- A band that glows blue round the rear and sides of a robot's body, just under its lid.
- Datum: robot's centre, z from the floor, x toward the doors at its front (it drives rear first).
- Light comes from LED strips under the roof plate at y ±183, x -125 to -55, shining down.
- The roof plate's underside is at z 858.
- Below, the outer skin ends at z 830. Its inner faces are at x -200 and y ±207, with corners of radius 47. The gap above it is to be closed.
- Side panels hide everything ahead of about x -70.
- Two square posts can hold it: centres at x -140, y ±185, 20 wide, slotted on their outer faces.
- No fixing may show. No load but a finger's push.
- 1,000 a year.

The band follows a U in plan and is straight in height, so a flat strip bent about upright lines makes it. I laser-cut 3 mm blue acrylic and bend it hot over a form; the colour is in the sheet, so there is no paint to scratch.

The inner faces lie at y ±195, flat on the two posts, and one screw a side goes into each post's slot. Corners of inner radius 35 keep an even 9 mm behind the outer skin.

The strip is 43.7 high. It ends 0.3 under the roof plate and reaches 16 below the skin's top edge. That overlap hides its lower edge and both screws, which sit 7 under the skin's edge. The ends run forward to x -50, about 20 behind the side panels, so no cut edge shows.

The rear glows only with a third LED strip: the two in the brief lie along the sides, ahead of the posts, and only stray light gets round to the back. I ask the lighting's designer for a blue strip 300 long under the roof plate along the rear, at x -176 and y -150 to 150, which is 12 inside the band like the other two. Its lead can run forward past the inside of a post to the side strip's hole in the roof plate. At the side strips' 1 W per 70 of length it draws 4.3 W, which costs about half an hour of the robot's 8-hour run and must be counted there. Each post will still show as a darker stripe 20 wide.

The model, in build123d:

```python
"""Light band."""

import math
from build123d import *

WALL = 3  # mouldings and plastic sheet
PLAY = 0.3
CLEAR = {3: 3.4, 4: 4.5, 5: 5.5, 6: 6.6}  # clearance holes by thread
HALF = 225
CORNER = 50
WRAP = (-203, 135, 210, 50, CORNER)
BAND_IN = 12
BAND_LOW = 814
BAND_END = -50
LID_LOW = 858
ROOF_Z = LID_LOW
UPRIGHT_X = (-140, 96)


def tan(degrees):
    return math.tan(math.radians(degrees))


def peg(at, way, length, d, draft=0):
    """A boss or pin that starts at d across and widens by its draft."""
    where = Plane(at, z_dir=way)
    return Solid.make_cone(d / 2, d / 2 + length * tan(draft), length, where) if draft else Solid.make_cylinder(d / 2, length, where)


def strip(plane, points, t, r):
    """The section of sheet t thick along a middle line, with bends of inner radius r."""
    with BuildSketch(plane) as section:
        with BuildLine():
            FilletPolyline(*points, radius=r + t / 2)
        trace(line_width=t)
    return section.sketch


def horseshoe(z, inset, front):
    """The section of a sheet that runs round the rear, inset from the outside of the outer skin, WRAP."""
    rear, half = WRAP[0] + inset + WALL / 2, WRAP[2] - inset - WALL / 2
    return strip(Plane.XY.offset(z), [(front, -half), (rear, -half), (rear, half), (front, half)], WALL, WRAP[3] - inset - WALL)


with BuildPart() as light_band:
    extrude(horseshoe(BAND_LOW, BAND_IN, BAND_END), ROOF_Z - PLAY - BAND_LOW, dir=(0, 0, 1))
    add(peg((UPRIGHT_X[0], -HALF, BAND_LOW + 9), (0, 1, 0), 2 * HALF, CLEAR[4]), mode=Mode.SUBTRACT)

result = light_band.part
```
